A white side panel closes the upper right of a delivery robot's body. Datum: ground under the robot's middle; x to the right, y rearward, z up, mm.

- Outer face flat at x 260 for y -235 to 350, up to z 685. From there it rounds inward to meet nose (y -368), roof (z 769) and tail (y 410) at x 209.
- Lower panel: the joint runs at z 353 from the nose to y 163, rises to z 431 at y 248, and runs on to the tail.
- Gaps of 1.5 to nose, tail and lower panel; the roof lid stays 1.5 clear of the joint line on its own side.
- Bonded to four pads at x 257: y -105 to -65 and 275 to 315, at z 460 and 650, each 30 high.
- A separate rib, 5 thick, is bonded behind the flat at z 518 to 523, from y -200 to 345, and stiffens it between the pads.
- Aerial with an M12 stud at y -93, z 610.
- A 38 mm port for a later camera at y 17, z 650; until then a snap-in plug closes it.
- A hand may pull with 200 N. Sun, rain.
- 60 a year.

Sun and a white surface that must survive scratches point to ASA coloured right through. At 60 a year the panel is vacuum-formed, with a wall of 3 mm that puts its inside at x 257, on the pads.

The rounded shoulders are 51 mm deep from the flat to the seam. They stiffen three edges of an otherwise flat sheet and give the draft that lets it leave the tool. The lower edge follows the stepped joint, with 8 mm radii in its two corners, which a router cutter can follow and where a crack is less likely to start.

The edges are trimmed 0.75 mm back from the joint lines, half of a 1.5 mm gap. On the slope of the lower joint, an edge moved 0.75 mm straight up would stand only 0.55 mm square to the joint; with the lower panel's edge moved down alike, the gap would be 1.1 mm and miss the 1.5. So the sloping edge lies 1.02 mm above the joint line, which is 0.75 mm square to it. The lower panel's designer is asked to set that panel's slope 1.02 mm below the line instead of 0.75 mm; until then the gap there is 1.3 mm and still misses the 1.5. The aerial's hole is 12.5 mm, and the camera port is cut at 38 mm now, so the later change needs no new panel. A groove 0.8 mm deep runs along z 427 and round the front shoulder, and there is a small blind dimple near the roof.

The model, in CadQuery:

```python
"""Right upper flank. Here x runs to the robot's left, against the brief's, so the panel lies at negative x; y and z are the brief's."""

import math
import cadquery as cq

WALL, SEAM = 3, 1.5  # formed wall, gap between two shells
HALF_W, SEAM_X = 260, 209  # flat of the flanks, and where they meet nose, roof and tail
BELT_Z = 253
BROW_Z = 380
ROOF_Z = 769
NOSE_Y, TAIL_Y = -368, 410  # at the seams
BROW_Y, HAUNCH_Y, HAUNCH_Z = -96, 315, 660  # where the curves of nose and tail run out
FLAT_NOSE, FLAT_ROOF, FLAT_TAIL = -235, 685, 350  # edges of the flank's flat
FULL_NOSE, FULL_ROOF, FULL_TAIL = 0.1, 0.75, 0.75  # its shoulders: 0 a parabola, 1 an ellipse
FLANK_STEP, STEP_R = [(-420, 353), (163, 353), (248, 431), (440, 431)], 8  # joint of upper and lower flank
CREASE_Z, CREASE_Y, CREASE_R, CREASE_DEEP = 427, (-232, 140), 5, 0.8  # a routed groove for the faint step in the flank
CREASE_BEND, CREASE_TURN = 200, 34  # radius and angle through which it follows the front shoulder
PLUG_AT = (17, 650)
PLUG_HOLE = 38
PIP_AT, PIP_DEEP = (-118, 759), 1.2  # a blind dimple in each shoulder
WHIP_AT = (-93, 610)
WHIP_HOLE = 12.5
FAR = 900


def side_outline(x, nose, roof, tail, rise, reach):
    """The body's outline from the side."""
    low = BELT_Z - 50
    return (
        cq.Workplane("YZ", origin=(x, 0, 0))
        .moveTo(nose, low)
        .lineTo(nose, BROW_Z)
        .bezier([(nose, BROW_Z), (nose, BROW_Z + rise * (roof - BROW_Z)), (BROW_Y + reach * (nose - BROW_Y), roof), (BROW_Y, roof)])
        .lineTo(HAUNCH_Y, roof)
        .bezier([(HAUNCH_Y, roof), (HAUNCH_Y + 0.58 * (tail - HAUNCH_Y), roof), (tail, HAUNCH_Z + 0.58 * (roof - HAUNCH_Z)), (tail, HAUNCH_Z)])
        .lineTo(tail, low)
        .close()
        .val()
    )


def fullness(s, full):
    """How far a shoulder has come from the flat (s = 0) to the seam (s = 1)."""
    return s * math.sqrt(1 + full * (1 - s * s)) if s <= 1 else 1 + (1 - full) * (s - 1)


def shoulder(seam, flat, full, s, depth):
    slope = abs(seam - flat) * (1 - full) / (2 * (HALF_W - SEAM_X))
    return flat + (seam - math.copysign(depth * math.hypot(1, slope), seam - flat) - flat) * fullness(s, full)


def flank_body(depth=0):
    """The left flank, that depth under the skin; it runs on a little past the seam."""
    sections = []
    for s in (1.15, 1.07, 1, 0.93, 0.85, 0.75, 0.62, 0.47, 0.32, 0.16, 0):
        ease = 1 - fullness(s, FULL_NOSE)
        sections.append(
            side_outline(
                HALF_W - depth - (HALF_W - depth - SEAM_X) * s * s,
                shoulder(NOSE_Y, FLAT_NOSE, FULL_NOSE, s, depth),
                shoulder(ROOF_Z, FLAT_ROOF, FULL_ROOF, s, depth),
                shoulder(TAIL_Y, FLAT_TAIL, FULL_TAIL, s, depth),
                0.62 - 0.2 * ease,
                0.64 - 0.25 * ease,
            )
        )
    return cq.Solid.makeLoft(sections)


def pip_centre(body):
    inside = cq.Edge.makeLine(cq.Vector(0, *PIP_AT), cq.Vector(FAR, *PIP_AT)).intersect(body)
    hit = max(inside.Vertices(), key=lambda v: v.X)
    skin = min(body.Faces(), key=lambda f: f.distance(hit))
    point = hit.Center()
    return point + skin.normalAt(point).normalized() * (CREASE_R - PIP_DEEP)


def flank_limits():
    """What the upper flank covers, seen from the side."""
    shift = SEAM / 2
    _, (y0, z0), (y1, z1), _ = FLANK_STEP
    slide = shift * math.tan(math.atan2(z1 - z0, y1 - y0) / 2)  # it sets the edge as far from the joint line on the slope as on the level
    return (
        cq.Workplane("YZ", origin=(SEAM_X + SEAM / 2, 0, 0))
        .polyline([*((y - slide, z + shift) for y, z in FLANK_STEP), (FLANK_STEP[-1][0], FAR), (FLANK_STEP[0][0], FAR)])
        .close()
        .extrude(HALF_W)
        .edges("|X")
        .filter(lambda e: abs(e.Center().y) < 400)
        .fillet(STEP_R)
    )


def crease():
    """The room of the groove along the left flank and round its front shoulder."""
    x, pivot = HALF_W + CREASE_R - CREASE_DEEP, HALF_W - CREASE_BEND
    front = cq.Workplane("XZ", origin=(x, CREASE_Y[0], CREASE_Z))
    back = cq.Workplane("XZ", origin=(x, CREASE_Y[1], CREASE_Z))
    bend = (
        cq.Workplane("XZ", origin=(pivot, CREASE_Y[0], CREASE_Z))
        .moveTo(x - pivot, 0)
        .circle(CREASE_R)
        .revolve(CREASE_TURN, (0, 0, 0), (0, -1, 0))
    )
    straight = back.circle(CREASE_R).extrude(CREASE_Y[1] - CREASE_Y[0])
    back_end = back.sphere(CREASE_R, angle1=-90, angle2=0, combine=False)
    front_end = front.sphere(CREASE_R, angle1=0, angle2=90, combine=False).rotate(
        (pivot, CREASE_Y[0], 0), (pivot, CREASE_Y[0], -1), CREASE_TURN
    )
    return bend.union(straight).union(back_end).union(front_end)


def pip(centre):
    """The room of the dimple in the left shoulder: a ball end that comes in from the side."""
    r = CREASE_R - 0.01
    return (
        cq.Workplane("XY", origin=centre.toTuple())
        .moveTo(-CREASE_R, 0)
        .lineTo(-CREASE_R, CREASE_R - r)
        .tangentArcPoint((r - CREASE_R, CREASE_R), relative=False)
        .lineTo(4 * CREASE_R, CREASE_R)
        .lineTo(4 * CREASE_R, 0)
        .close()
        .revolve(360, (0, 0, 0), (1, 0, 0))
    )


body = flank_body()
side = cq.Workplane("YZ", origin=(SEAM_X, 0, 0))

shell = (
    cq.Workplane(obj=body)
    .cut(cq.Workplane(obj=flank_body(WALL)))
    .intersect(flank_limits())
    .cut(side.pushPoints([PLUG_AT]).circle(PLUG_HOLE / 2).extrude(HALF_W))
    .cut(crease())
    .cut(pip(pip_centre(body)))
    .cut(side.pushPoints([WHIP_AT]).circle(WHIP_HOLE / 2).extrude(HALF_W))
)

result = shell.mirror("YZ")
```
